This housing holds a robot's first drive and carries the second joint on a neck at right angles. The datum is where the drive's axis z and the neck's axis x cross. A gear unit, 142 mm across, enters from z = −80 and seats at −38.5, with twelve M5 screws on a 132 mm circle. The stator, 115 mm across, fills z = −30.5 to −5.5, and its leads must pass upward. Brake and boards stand at z = 17, on three M4 posts at 68 mm radius and a 12 mm bush at 44 mm. Counted from the neck, anticlockwise from above, the posts are at 60, 180 and 300°, the bush at 120° and the stator's leads at 240°. Six M3 screws in the same face hold the brake solenoid's bracket (at 120°, 45 mm out, 23 mm apart), a bracket for cable ties (toward the neck, 49 mm out, 12 mm apart) and a heat bridge for the drive board (at 240°, 50.75 mm out, 28 mm apart). A cap closes the top on a plane that crosses the axis at z = 54 and rises 19° toward the neck. The second joint's flange, 140 mm across, seats at x = 83.8, with twelve M5 threads in its rim at x = 94.6 and a 4 mm pin at 97.2, on the side toward the cap and midway between two threads. Cables run from the boards into the neck. Either joint loads it with 460 N m. Dust and splashes reach it; 600 a year.

Two bores on one axis and a third square to it have to sit in one stiff body, with cable room between them. I cast it in A356 in a gravity die. Sand cores form the room round the motor's boss and in the neck, which no solid core could leave. The skin is about 4 mm thick round the boards and 5 mm in the neck, and the barrel bellies from 152 to 160 mm.

Gear and stator bores are turned from the open end. The step between them carries the gear's M5 threads, with 6 mm of metal left to the stator's bore. Above the motor a 6 mm web carries the brake's bush, and ribs run up under the board posts. A 12 mm groove beside the stator lets its leads through.

The neck ends in a collar with a 4.5 mm wall and twelve radial countersunk holes. In tilting each screw carries 2 x 460 / (12 x 0.07) = 1.1 kN. A round seat milled into the slanted rim centres the cap.

The model, in build123d:

```python
"""Shoulder housing."""

from dataclasses import dataclass
from functools import cache
from math import cos, radians, sin, sqrt, tan
from build123d import *

SHOULDER_OFFSET = 181.8  # along the neck, from the datum to the second drive's own origin
WRIST_OFFSET = 106  # the same in the small housings
PLAY = 0.02  # a side, on pilots and glued seats
SEAM_PLAY = 0.05  # a side, on the large turned pilots
LEAD_IN = 0.5
PITCH = {2: 0.4, 3: 0.5, 4: 0.7, 5: 0.8, 6: 1, 8: 1.25, 10: 1.5}
CLEAR = {2: 2.4, 3: 3.4, 4: 4.5, 5: 5.5, 6: 6.6, 10: 11}
SUNK_HEAD = 2.24  # ISO 10642, in diameters
SUNK_BY = 0.2  # under a round face
CLOCK_PIN = (4, 8)
CLOCK_SLOT = 4.04
REAM = 0.02  # a pin's hole is so much under where it is pressed in, and over where it slips
BOARD_T = 1.6
CIRCLIPS = {22: (21, 1.2), 32: (30.3, 1.5), 42: (39.5, 1.75)}  # DIN 471, by shaft: groove, thickness
BELLY_Z = 5  # where a barrel is widest
CROWN_EDGE = 5
BAND_T = 1.5
SEAM_GAP = 0.6  # between a collar and the housing that turns on it
LUGS = (0, 120, 240)
PILOT_CUT = 0.7
WEB = 6
SHEET_T = 1.5
BUSH_D = 12
BRAKE_SCREW = (1, 11.5)
BRAKE_LEDGE = 33
TIE_SCREW = (-6.5, 6)
ENCODER_T = 5
ENCODER_GAP = {1.28: 1.4, 1.5: 1.5}  # from a ring to the board, by the width of its poles
BRIDGE_POST = (9.5, 17)
BRIDGE_SCREW_Y = 14
POSTS = (60, 180, 300)  # standoffs and cap screws, from the neck
BRAKE_TURN, LEAD_TURN = 120, 240  # solenoid and motor leads, from the neck
LEAD_HOLE = 12
BEARING_W = 7
HUB_H, TUBE_COLLAR = 3, 1.2
EFFICIENCY = 0.8


@dataclass(eq=False)
class Drive:
    """One size of joint. z runs along its axis toward the cap, from the axis of the neck, which is x."""

    name: str
    r: float  # barrel at the seam
    belly: float
    crown: float  # barrel at the cap's top
    start: float  # the housing's end at the seam
    top: float
    rim: tuple  # slanted rim of the housing: height on the axis, angle
    seam: tuple  # between cap ring and cap
    band: float
    ring: float
    wall: float
    cap_wall: float
    flange_r: float
    flange_t: float
    screw: int
    screws: int
    lengths: tuple  # gear, spline and seam screws
    gear: tuple  # size, ratio
    gear_r: float
    gear_w: float
    gear_bolts: float
    spline_r: float
    spline_t: float
    spline_bolts: float
    flex_r: float
    plate_t: float
    journal: float
    bearing_r: float
    preload: tuple  # the bearings' wave washer: waves, free height, newtons
    shaft_bore: float
    tube: tuple  # cable tube: inner and outer radius
    stator_r: float
    air_gap_r: float
    stack: float
    winding: float
    shelf: float
    clutch_r: float
    brake_r: float  # to the catch pin
    tooth: tuple  # wide at its root and at its tip; radius into the ring
    slip: tuple  # the slip spring: waves, free height, newtons
    encoder_r: float
    track: tuple  # the encoder rings' master track: pole pairs, width of a pole
    bridge_r: float  # to the drive board's row of transistors
    post_r: float
    post_screw: int
    standoffs: tuple
    motor: tuple  # lasting and peak N m, rpm
    peak: float  # at the joint, where the drive limits it
    grams: tuple  # gear unit, motor, input bearing

    def __post_init__(s):
        s.ring_z = s.start - s.band - s.ring  # the next link's shoulder
        s.collar_r = s.r - BAND_T
        s.seam_screw_z = s.start - s.band + SUNK_HEAD * s.screw / 2 + SUNK_BY
        s.roller_z = s.start + s.screw + 0.5  # crossed roller bearing's face, over the screw heads
        s.spline_z = s.start + s.screw - s.spline_t
        s.face = s.spline_z - s.flange_t  # the output face
        s.spline_screw_z = s.face + s.flange_t / 2 + 0.5
        s.gear_top = s.spline_z + s.gear_w
        s.floor = s.gear_top + s.plate_t  # of the gear's bore
        s.gear_thread = s.roller_z + s.lengths[0] - s.floor
        s.rear_bearing_z = s.floor - 0.5 - BEARING_W
        s.seal_r, s.seal_z = s.journal + 3.5, s.floor + 0.5
        s.stack_z = s.floor + 1 + s.winding
        s.web_z, s.web_r = s.shelf - WEB, s.clutch_r + 2
        s.pocket_z = s.floor + 3 * s.screw + 4
        s.boss_r, s.lead_r, s.lead_z = s.stator_r + 4.5, s.stator_r + 3, s.stack_z + s.stack + 0.5
        s.rotor_seat, s.shaft_end = s.journal - 0.5, s.journal - 1.5
        s.encoder_board_z = s.shelf + s.standoffs[0]
        s.motor_ring_z = s.encoder_board_z - ENCODER_GAP[s.track[1]] - ENCODER_T
        s.output_ring_z = s.encoder_board_z + BOARD_T + ENCODER_GAP[s.track[1]]
        s.drive_board_z = s.encoder_board_z + BOARD_T + s.standoffs[1]
        s.cap_seat = s.drive_board_z + BOARD_T + s.standoffs[2]
        s.board_r, s.board_flat = s.post_r + 1.3 * s.post_screw, round(0.8 * s.post_r)
        s.circlip_r, s.circlip_t = CIRCLIPS[2 * s.shaft_end][0] / 2, CIRCLIPS[2 * s.shaft_end][1]
        s.rated = int(s.motor[0] * (s.gear[1] + 1) * EFFICIENCY)


LARGE = Drive("Large", r=76, belly=80, crown=75.5, start=-80, top=97, rim=(54, 19), seam=(65.5, 14), band=13, ring=7, wall=4, cap_wall=2.5,
              flange_r=70, flange_t=12, screw=5, screws=12, lengths=(45, 25, 12), gear=(32, 120), gear_r=71, gear_w=42, gear_bolts=66,
              spline_r=55, spline_t=11, spline_bolts=50, flex_r=41, plate_t=5.5, journal=22.5, bearing_r=29, preload=(5, 2.9, 275), shaft_bore=18, tube=(13, 15),
              stator_r=57.5, air_gap_r=35, stack=25, winding=7, shelf=17, clutch_r=25.5, brake_r=44, tooth=(8.5, 2, 14), slip=(5, 3.3, 325), encoder_r=27.5, track=(64, 1.28), bridge_r=37.5,
              post_r=68, post_screw=4, standoffs=(18, 15, 35), motor=(2.9, 4, 2500), peak=353, grams=(2700, 1350, 40))
SMALL = Drive("Small", r=43.5, belly=46, crown=41.5, start=-44, top=66, rim=(32, 23), seam=(39.5, 18), band=8.5, ring=3.5, wall=3.5, cap_wall=2,
              flange_r=38.5, flange_t=10, screw=3, screws=8, lengths=(30, 16, 8), gear=(17, 100), gear_r=40, gear_w=26.5, gear_bolts=37,
              spline_r=30, spline_t=6.5, spline_bolts=27, flex_r=22, plate_t=3.5, journal=12.5, bearing_r=18.5, preload=(3, 2.4, 85), shaft_bore=9.5, tube=(7.5, 8.75),
              stator_r=25, air_gap_r=17.5, stack=14, winding=4, shelf=12.5, clutch_r=14.5, brake_r=25, tooth=(4.5, 2.5, 3), slip=(3, 2.8, 110), encoder_r=17.5, track=(32, 1.5), bridge_r=19,
              post_r=35, post_screw=3, standoffs=(18, 10, 16), motor=(0.42, 0.8, 3100), peak=54, grams=(520, 160, 22))
BLEND_WRAP = 80  # degrees round the barrel that a neck's blend reaches
UP = (Align.CENTER, Align.CENTER, Align.MIN)
DOWN = (Align.CENTER, Align.CENTER, Align.MAX)
FLIP = Rot(180, 0, 0)
SIDEWAYS = Rot(0, 90, 0) * Rot(0, 0, 180)  # z along x, x along z


def chamfered(corners):
    """A closed outline; a corner (r, z, c) is broken by c."""
    points = []
    for before, here, after in zip(corners[-1:] + corners, corners, corners[1:] + corners[:1]):
        corner = Vector(here[:2])
        ends = [corner + (Vector(other[:2]) - corner).normalized() * here[2] for other in (before, after)] if len(here) > 2 else [corner]
        points += [(p.X, p.Y) for p in ends]
    return points


def section(corners):
    """Half section of a round piece, to be revolved about z."""
    return Face(Wire.make_polygon([(r, 0, z) for r, z in chamfered(corners)]))


def hoop(inner, outer, z, height, edge=None):
    """Half section of a plain ring."""
    broken = (edge,) if edge else ()
    return section([(inner, z, *broken), (outer, z, *broken), (outer, z + height, *broken), (inner, z + height, *broken)])


def circle_of(radius, z, turns):
    return [Rot(0, 0, turn) * Pos(radius, 0, z) for turn in turns]


def evenly(count, phase=0.0):
    return [(k + phase) * 360 / count for k in range(count)]


def radial(radius, z, turns):
    """Places on a cylinder, each with its z outward."""
    return [place * Rot(0, 90, 0) for place in circle_of(radius, z, turns)]


def flipped(places):
    return [place * FLIP for place in places]


def thread_depths(d, grip, pitch=None):
    """How deep a blind hole is tapped and drilled for a screw that goes in by grip."""
    pitch = pitch or PITCH[d]
    return round(grip + 1.7 * pitch, 1), round(grip + 3.5 * pitch, 1)


@cache
def tapped_hole(d, grip, pitch=None):
    tapped, drilled = thread_depths(d, grip, pitch)
    core = (d - (pitch or PITCH[d])) / 2
    return Solid.revolve(section([(0, 0), (d / 2, 0), (d / 2, -tapped), (core, -tapped), (core, -drilled), (0, -drilled - 0.6 * core)]), 360, Axis.Z)


def reamed_hole(d, depth):
    core = d / 2 - 0.1
    return Solid.revolve(section([(0, 0), (d / 2, 0), (d / 2, -depth), (core, -depth), (core, -depth - 1), (0, -depth - 1 - 0.6 * core)]), 360, Axis.Z)


@cache
def sunk_hole(d, depth):
    mouth, shank = SUNK_HEAD * d / 2 + SUNK_BY, CLEAR[d] / 2
    return Solid.revolve(section([(0, 0.1), (mouth + 0.1, 0.1), (shank, shank - mouth), (shank, -depth), (0, -depth)]), 360, Axis.Z)


@cache
def pin_slot(way):
    """For a clocking pin that stands along z; it opens along x."""
    with BuildPart() as slot:
        with BuildSketch(Plane((way * 4.5, 0, -1))):
            SlotCenterToCenter(10, CLOCK_SLOT)
        extrude(amount=CLOCK_PIN[1])
    return slot.part


def pair(x, y, z):
    return [Pos(x, y, z), Pos(x, -y, z)]


def slanted(height, angle, lift=0.0):
    """A cap's seam: it rises toward the neck."""
    return Plane(Pos(0, 0, height) * Rot(0, -angle, 0)).offset(lift)


def barrel_radius(s, z):
    arc = Edge.make_three_point_arc((s.r, s.start), (s.belly, BELLY_Z), (s.crown, s.top))
    return arc.arc_center.X + sqrt(arc.radius**2 - (z - arc.arc_center.Y) ** 2)


@cache
def barrel(s, inset=0.0):
    """The bellied body that housing, cap ring and cap are cut from."""
    with BuildPart() as body:
        with BuildSketch(Plane.XZ) as half:
            with BuildLine():
                side = ThreePointArc((inset - s.r, s.start), (inset - s.belly, BELLY_Z), (inset - s.crown, s.top))
                Polyline(side @ 1, (0, s.top), (0, s.start), side @ 0)
            make_face()
            if inset:
                with Locations((0, s.top)):
                    Rectangle(4 * s.r, 2 * inset, mode=Mode.SUBTRACT)
            fillet(half.vertices().sort_by_distance((-s.crown, s.top, 0))[0], CROWN_EDGE - inset)
        revolve()
    return body.part


def neck(s, r, end):
    """The side branch: round at its end, and running out tangent to the barrel."""
    up, down = s.rim[0] + s.crown * tan(radians(s.rim[1])), -s.start - 0.2
    rows = [[] for _ in range(8)]
    for turn in evenly(24):
        across, high = -sin(radians(turn)), -cos(radians(turn))
        wrap, z = radians(BLEND_WRAP) * across, (up - down) / 2 * high**2 + (up + down) / 2 * high
        mouth = Vector(end, r * across, r * high)
        corner = Vector(min((barrel_radius(s, mouth.Z) - mouth.Y * sin(wrap)) / cos(wrap), end - 2), mouth.Y, mouth.Z)
        foot = Vector(cos(wrap), sin(wrap)) * (barrel_radius(s, z) - 0.15) + Vector(0, 0, z)
        for k in range(7):
            rows[k].append(mouth * (1 - k / 6) ** 2 + corner * 2 * (k / 6) * (1 - k / 6) + foot * (k / 6) ** 2)
        rows[7].append(Vector(-5, mouth.Y / 2, mouth.Z / 2))
    wires = [Wire([Edge.make_spline(row, periodic=True, parameters=list(range(len(row) + 1)))]) for row in rows]
    return Solid(Shell([Face(wires[0]), *Shell.make_loft(wires[:7]).faces(), *Shell.make_loft(wires[6:], ruled=True).faces(), Face(wires[7])])).fix()


def neck_frame(s):
    """Where the joint that sits in a housing's collar lies, in the housing's frame."""
    return Pos(SHOULDER_OFFSET if s is LARGE else WRIST_OFFSET, 0, 0) * SIDEWAYS


def spigot_frame(end):
    return Pos(end.at, 0, 0) * SIDEWAYS


@cache
def housing_body(s, end=None):
    with BuildPart() as body:
        add(barrel(s))
        add(neck(s, end.r, end.at) if end else neck(s, s.r, neck_frame(s).position.X + s.ring_z))
    return body.part


@cache
def housing_room(s, end=None):
    """The cored room round the motor's boss, under the cap and in the neck."""
    r, x, bore = (end.r, end.at, end.bore) if end else (s.r, neck_frame(s).position.X + s.face, s.flange_r - 4)
    with BuildPart() as room:
        add(barrel(s, s.wall))
        revolve(SIDEWAYS * section([(0, 0), (r - 5, 0), (r - 5, x - 5 - (r - 5 - bore)), (bore, x - 5), (bore, x + 40), (0, x + 40)]), Axis.X)
        with BuildSketch(Plane.XZ) as drive:
            Polygon((0, s.start - 1), (0, s.shelf), (-s.boss_r, s.shelf), (-s.boss_r, s.pocket_z), (-s.r - 0.5, s.pocket_z), (-s.r - 0.5, s.start - 1), align=None)
            fillet(drive.vertices().sort_by_distance((-s.boss_r, s.pocket_z, 0))[0], 3)
        revolve(mode=Mode.SUBTRACT)
        with Locations(*circle_of(s.stator_r, s.shelf, POSTS)):  # ribs that carry the standoffs
            Box(s.belly, s.post_screw + 5, s.shelf - s.pocket_z + 1, align=(Align.MIN, Align.CENTER, Align.MAX), mode=Mode.SUBTRACT)
        if s is SMALL:
            with Locations(*circle_of(s.web_r, s.shelf, [BRAKE_TURN])):  # ledge for the brake
                Box(s.belly, BRAKE_LEDGE, WEB, align=(Align.MIN, Align.CENTER, Align.MAX), mode=Mode.SUBTRACT)
        if not end:  # room for the neighbour's hub and cable tube
            revolve(neck_frame(s) * hoop(0, s.tube[1] + 6, s.face - HUB_H - TUBE_COLLAR - 3, 10), Axis.X)
    return room.part


def housing_bores(s):
    """Seats of gear and stator."""
    stator = s.stator_r + PLAY
    return [(0, s.start), (s.gear_r + LEAD_IN, s.start), (s.gear_r, s.start + LEAD_IN), (s.gear_r, s.floor), (stator, s.floor, LEAD_IN),
            (stator, s.stack_z + s.stack), (s.stator_r - 0.8, s.stack_z + s.stack), (s.stator_r - 0.8, s.web_z), (s.web_r, s.web_z), (s.web_r, s.shelf), (0, s.shelf)]


def cap_pilot(s):
    """Centre and radius of the round seat in the slanted rim."""
    near, far = (barrel_radius(s, rim_height(s, turn)) for turn in LUGS[:2])
    return 2 * (near - far) / 3, (near + 2 * far) / 3 - s.wall + PILOT_CUT


def rim_height(s, turn):
    return s.rim[0] + s.r * cos(radians(turn)) * tan(radians(s.rim[1]))


def brake_frame(s):
    """On the shelf at the catch pin, with x outward."""
    return circle_of(s.brake_r, s.shelf, [BRAKE_TURN])[0]


def bridge_frame(s):
    return circle_of(s.bridge_r, s.shelf, [LEAD_TURN])[0]


def tie_frame(s):
    return Pos(s.board_flat + SHEET_T, 0, s.shelf)


def bridge_screw_places(z):
    return pair(sum(BRIDGE_POST) / 2, BRIDGE_SCREW_Y, z)


def shelf_threads(s):
    """For the solenoid's bracket, the tie bracket and, in the larger drives, the heat bridge."""
    places = [brake_frame(s) * at for at in pair(*BRAKE_SCREW, 0)] + [tie_frame(s) * at for at in pair(*TIE_SCREW, 0)]
    return places + [bridge_frame(s) * at for at in bridge_screw_places(0) if s is not SMALL]


def collar_section(s):
    """The collar at the end of a housing's neck, in the frame of the joint whose output flange it takes."""
    return section([(s.flange_r - 3.9, s.ring_z), (s.collar_r, s.ring_z), (s.collar_r, s.start - SEAM_GAP), (s.flange_r - 3.9, s.start - SEAM_GAP)])


def collar_bore(s):
    mouth = s.start - SEAM_GAP
    return section([(0, s.face), (s.flange_r, s.face), (s.flange_r, mouth - LEAD_IN), (s.flange_r + LEAD_IN, mouth), (0, mouth)])


def spigot_section(end, bore):
    return section([(bore, 0), (end.seat - SEAM_PLAY, 0), (end.seat - SEAM_PLAY, end.length, LEAD_IN), (bore, end.length)])


def seam_places(s, radius):
    return radial(radius, s.seam_screw_z, evenly(s.screws, 0.5))


def tube_places(end, radius):
    return radial(radius, end.screw_z, evenly(end.screws, 0.5))


def flange_pin(s):
    """The joint's zero: its encoder is set to this pin on the bench."""
    return radial(s.flange_r, s.start - SEAM_GAP - CLOCK_PIN[0], [0])[0]


def spigot_pin(end, turn):
    return radial(end.seat, CLOCK_PIN[0], [turn])[0]


@cache
def make_housing(s, end=None):
    """A joint's casting. Its neck ends in a tube's spigot or, without one, in a collar for the neighbouring joint."""
    frame = spigot_frame(end) if end else neck_frame(s)
    with BuildPart() as housing:
        add(housing_body(s, end))
        split(bisect_by=slanted(*s.rim), keep=Keep.BOTTOM)
        revolve(frame * (spigot_section(end, end.bore - 1) if end else collar_section(s)), Axis.X)
        add(housing_room(s, end), mode=Mode.SUBTRACT)
        revolve(section(housing_bores(s)), mode=Mode.SUBTRACT)
        with Locations((cap_pilot(s)[0], 0, rim_height(s, 180) + 0.5)):
            Cylinder(cap_pilot(s)[1], s.top, align=UP, mode=Mode.SUBTRACT)
        with Locations(*circle_of(s.lead_r, s.floor, [LEAD_TURN])):  # the motor's leads slide in along this groove
            Cylinder(LEAD_HOLE / 2, s.shelf - s.floor, align=UP, mode=Mode.SUBTRACT)
        with Locations(*flipped(circle_of(s.gear_bolts, s.floor, evenly(s.screws, 0.5)))):
            add(tapped_hole(s.screw, s.gear_thread), mode=Mode.SUBTRACT)
        with Locations(*circle_of(s.post_r, s.shelf, POSTS)):
            add(tapped_hole(s.post_screw, 2 * s.post_screw), mode=Mode.SUBTRACT)
        with Locations(brake_frame(s)):
            add(reamed_hole(BUSH_D, WEB + 0.5), mode=Mode.SUBTRACT)
        with Locations(*shelf_threads(s)):
            add(tapped_hole(3, WEB + 0.5), mode=Mode.SUBTRACT)
        if end:
            with Locations(*[frame * place for place in tube_places(end, end.seat)]):
                Cylinder(end.screw / 2, end.seat - end.bore + 1, align=DOWN, mode=Mode.SUBTRACT)
            with Locations(frame * spigot_pin(end, end.pin_turn)):
                Cylinder((CLOCK_PIN[0] - REAM) / 2, end.seat - end.bore + 1, align=DOWN, mode=Mode.SUBTRACT)
        else:
            revolve(frame * collar_bore(s), Axis.X, mode=Mode.SUBTRACT)
            with Locations(*[frame * place for place in seam_places(s, s.collar_r)]):
                add(sunk_hole(s.screw, s.collar_r - s.flange_r + 1), mode=Mode.SUBTRACT)
            with Locations(frame * flange_pin(s)):
                add(pin_slot(-1), mode=Mode.SUBTRACT)
    return housing.part


result = make_housing(LARGE)
```
